Needed: the rim of an 85 mm wheel for a small robot, 12,000 a year. Positions are from the wheel's middle plane, outboard positive.

- Drive: a 12 mm hexagon on the axle, with a flat end at +5.2 mm. An M4 × 10 screw clamps the rim on it with about 500 N, through 2 mm of washers, 9 mm across at most. It must enter the hexagon by 5 mm or more. Screw head and washers stand 6 mm high and must stay inside the tyre's side at +16 mm.
- Tyre: rubber, glued on. Its two beads, 54 mm in bore and 2.5 mm wide, lie from 10.5 to 13 mm on both sides. Outside them its opening is 60.2 mm.
- A soft foam ring, 18 mm wide and 53 mm in bore, sits between the beads.
- Loads: 0.47 N m of drive, 21 N upward, and 5.5 N sideways at the tread.
- It is on show, and used in dry weather outdoors.

At this volume a mould pays, and ABS takes the lacquer for a visible part. Cavity and core form the dish and the back. The bead grooves are undercut, so two slides form them.

The grooves are 55 mm across, which stretches the beads by 1 mm for the glue. Flanges of 60 mm hold them outside and 58 mm ridges inside, and the foam sits between the ridges.

The hub is a socket 12.1 mm across and 6 mm deep, with a 2 mm floor. The screw then enters the hexagon by 10 - 2 - 2 = 6 mm. Under a 9 mm washer, 500 N presses the ABS with 10 MPa, which it can hold. A recess 3.3 mm deep sinks the washers, and the screw head ends at 13.2 mm.

Barrel and web are about 2 mm thick, and a groove behind the web's raised middle keeps the wall even there. Six ribs tie the hub to that middle. Barrel, hub and socket have draft, and three windows pierce the web.

The model, in build123d:

```python
"""Rim."""

import math
from build123d import *

WIDTH = 240
FRAME_W = 160
RAIL_WALL = 2
M4_CLEAR = 4.3
MOTOR_X = FRAME_W / 2 - RAIL_WALL
BOSS_H = 2.5
END_PLAY = 0.1
CLIP_T = 0.6
COUPLER_L, HEX_AF = 28, 12
COUPLER_Z = BOSS_H + END_PLAY + CLIP_T  # inner end of the coupler, the axle's piece with the hexagon, from the motor's face
LEAD_IN = 0.4
TYRE_W = 32
WHEEL_X = (WIDTH - TYRE_W) / 2
RIM_D, RIM_W, DRAFT, ROOT_R, NOOK_R = 60, 31, 1, 0.6, 0.45
BARREL_BORE, BEAD_D = 51, 55
FLANGE_T, BEAD_W, RIDGE_T, RIDGE_D = 2.5, 2.5, 1.3, 58  # bead grooves
LIP_STEP_W, LIP_STEP_H = 1.5, 0.7
BACK_LIP_W, BACK_BLEND = 1, 1.5  # the narrow lip round the inboard flange, and the flange's blend into the barrel
WEB_Z, WEB_T = 5.5, 1.8
WINDOWS, WINDOW_R, WINDOW_ARC, WINDOW_CORNER = 3, (19, 24.5), 50, 1.2
PLATEAU_D, PLATEAU_Z, PLATEAU_RUN = 30, 10, 1.2  # the raised middle of the web, and how far its side slopes out
HOLLOW_R = (12.3, 13.5)  # a groove behind it keeps the wall even
WELL_D, WELL_RUN = 22, 0.8
HUB_D, HUB_Z, HUB_RECESS_D = 12.5, 10.5, 10.2
HUB_RIBS, HUB_RIB_T = 6, 1.1
SOCKET_PLAY, SOCKET_DEPTH, SOCKET_WALL, SOCKET_FLOOR_R = 0.1, 6, 1.6, 0.3
HUB_T = 2  # the socket's floor, which the wheel screw clamps on the coupler's end
SOCKET_Z = MOTOR_X + COUPLER_Z + COUPLER_L - WHEEL_X
SEAT_Z = SOCKET_Z + HUB_T
WELL_Z = SOCKET_Z + WEB_T
BEAD_OUT = RIM_W / 2 - FLANGE_T
BEAD_IN = BEAD_OUT - BEAD_W


def lean(height, degrees=DRAFT):
    return height * math.tan(math.radians(degrees))


def sector(r0, r1, arc):
    """A piece of a ring, about +x."""
    with BuildSketch() as shape:
        with BuildLine():
            inner, outer = (CenterArc((0, 0), r, -arc / 2, arc) for r in (r0, r1))
            Line(inner @ 0, outer @ 0)
            Line(inner @ 1, outer @ 1)
        make_face()
    return shape.sketch


def rim_outside():
    """The rim's outer line (r, z), from the inboard flange to the outboard one."""
    flange, seat, ridge = RIM_D / 2, BEAD_D / 2, RIDGE_D / 2
    half = [(seat, BEAD_IN - RIDGE_T - 0.1), (ridge, BEAD_IN - RIDGE_T), (ridge, BEAD_IN - 0.1), (seat, BEAD_IN), (seat, BEAD_OUT),
            (flange, BEAD_OUT + 0.1), (flange, RIM_W / 2)]
    return [*((r, -z) for r, z in reversed(half)), *half]


def socket_edges(rim, z, wall):
    """The six edges at height z that lie so far outside the hexagon socket."""
    flat = (HEX_AF + SOCKET_PLAY) / 2 + wall
    level = rim.edges().filter_by(GeomType.LINE).filter_by_position(Axis.Z, z - 0.01, z + 0.01)
    return level.filter_by(lambda edge: abs(math.hypot(edge.center().X, edge.center().Y) - flat) < LEAD_IN)


face, bore, back = RIM_W / 2, BARREL_BORE / 2, WEB_Z - WEB_T
plateau, well, hub, recess, hole = PLATEAU_D / 2, WELL_D / 2, HUB_D / 2, HUB_RECESS_D / 2, M4_CLEAR / 2
step1, step2 = RIM_D / 2 - LIP_STEP_W, RIM_D / 2 - 2 * LIP_STEP_W
root, hub_root = bore - lean(face - 2 * LIP_STEP_H - WEB_Z), hub + lean(HUB_Z - WELL_Z)
overrun = WELL_RUN * (HUB_Z - PLATEAU_Z) / (PLATEAU_Z - WELL_Z)
hollow = [(r, PLATEAU_Z - WEB_T) for r in HOLLOW_R]
mouth, lip_root = (root + lean(face - LIP_STEP_H + back), LIP_STEP_H - face), (RIM_D / 2 - BACK_LIP_W - 0.1, LIP_STEP_H - face)
with BuildPart() as rim:
    with BuildSketch(Plane.XZ) as section:
        Polygon(*rim_outside(),
                (step1, face), (step1 - 0.1, face - LIP_STEP_H), (step2, face - LIP_STEP_H), (step2 - 0.1, face - 2 * LIP_STEP_H),  # stepped lip
                (bore, face - 2 * LIP_STEP_H), (root, WEB_Z), (plateau + PLATEAU_RUN, WEB_Z),  # barrel and web
                (plateau, PLATEAU_Z), (hub + lean(HUB_Z - PLATEAU_Z), PLATEAU_Z),  # plateau
                (hub, HUB_Z), (recess, HUB_Z), (recess - 0.1, SEAT_Z),  # hub
                (hole, SEAT_Z), (hole, SOCKET_Z),  # the wheel screw's hole
                (HOLLOW_R[0] - WELL_RUN, SOCKET_Z), *hollow, (HOLLOW_R[1] + PLATEAU_RUN, back),
                (root, back), mouth, lip_root, (RIM_D / 2 - BACK_LIP_W, -face), align=None)  # inboard barrel and lip
        fillet(section.vertices().sort_by_distance(mouth)[0], BACK_BLEND)
        roots = [(root, WEB_Z), (root, back), (plateau + PLATEAU_RUN, WEB_Z), (plateau, PLATEAU_Z), *hollow]
        fillet([section.vertices().sort_by_distance(corner)[0] for corner in roots], ROOT_R)
        nooks = [(step1 - 0.1, face - LIP_STEP_H), (step2 - 0.1, face - 2 * LIP_STEP_H), (recess - 0.1, SEAT_Z), (hole, SOCKET_Z), lip_root,
                 *((r, z) for r, z in rim_outside() if r != RIDGE_D / 2 and abs(z) < face)]
        fillet([section.vertices().sort_by_distance(corner)[0] for corner in nooks], NOOK_R)
    revolve(axis=Axis.Z)
    with BuildSketch(Plane.XY.offset(SOCKET_Z)):  # socket for the 12 mm wheel hexagon
        RegularPolygon((HEX_AF + SOCKET_PLAY) / 2 + SOCKET_WALL, 6, major_radius=False)
    extrude(amount=-SOCKET_DEPTH, taper=DRAFT)
    fillet(socket_edges(rim.part, SOCKET_Z, SOCKET_WALL), ROOT_R)
    with BuildSketch(Plane.XY.offset(SOCKET_Z - SOCKET_DEPTH)):
        RegularPolygon((HEX_AF + SOCKET_PLAY) / 2 + lean(SOCKET_DEPTH, DRAFT / 2), 6, major_radius=False)
    extrude(amount=SOCKET_DEPTH, taper=DRAFT / 2, mode=Mode.SUBTRACT)
    chamfer(socket_edges(rim.part, SOCKET_Z - SOCKET_DEPTH, 0), LEAD_IN)
    fillet(socket_edges(rim.part, SOCKET_Z, 0), SOCKET_FLOOR_R)
    with BuildPart(mode=Mode.PRIVATE) as pocket:  # one of those round the hub, which leave the ribs between them
        with BuildSketch(Plane.XZ.rotated((0, 0, -90))):
            Polygon((hub_root, WELL_Z), (well - WELL_RUN, WELL_Z), (well + overrun, HUB_Z), (hub, HUB_Z), align=None)
        revolve(axis=Axis.Z, revolution_arc=180)
        for side in (1, -1):
            flank = Rot(0, 0, side * 180 / HUB_RIBS) * Pos(0, -side * HUB_RIB_T / 2, PLATEAU_Z) * Rot(side * (90 - DRAFT), 0, 0)
            split(bisect_by=Plane(flank))
        fillet(pocket.edges() - pocket.faces().sort_by(Axis.Z)[-1].edges(), ROOT_R)
    with PolarLocations(0, HUB_RIBS):
        add(pocket.part, mode=Mode.SUBTRACT)
    with BuildSketch(Plane.XY.offset(WEB_Z)) as windows:
        with PolarLocations(0, WINDOWS):
            add(sector(*WINDOW_R, WINDOW_ARC))
        fillet(windows.vertices(), WINDOW_CORNER)
    extrude(amount=-WEB_T, mode=Mode.SUBTRACT)

result = rim.part
```
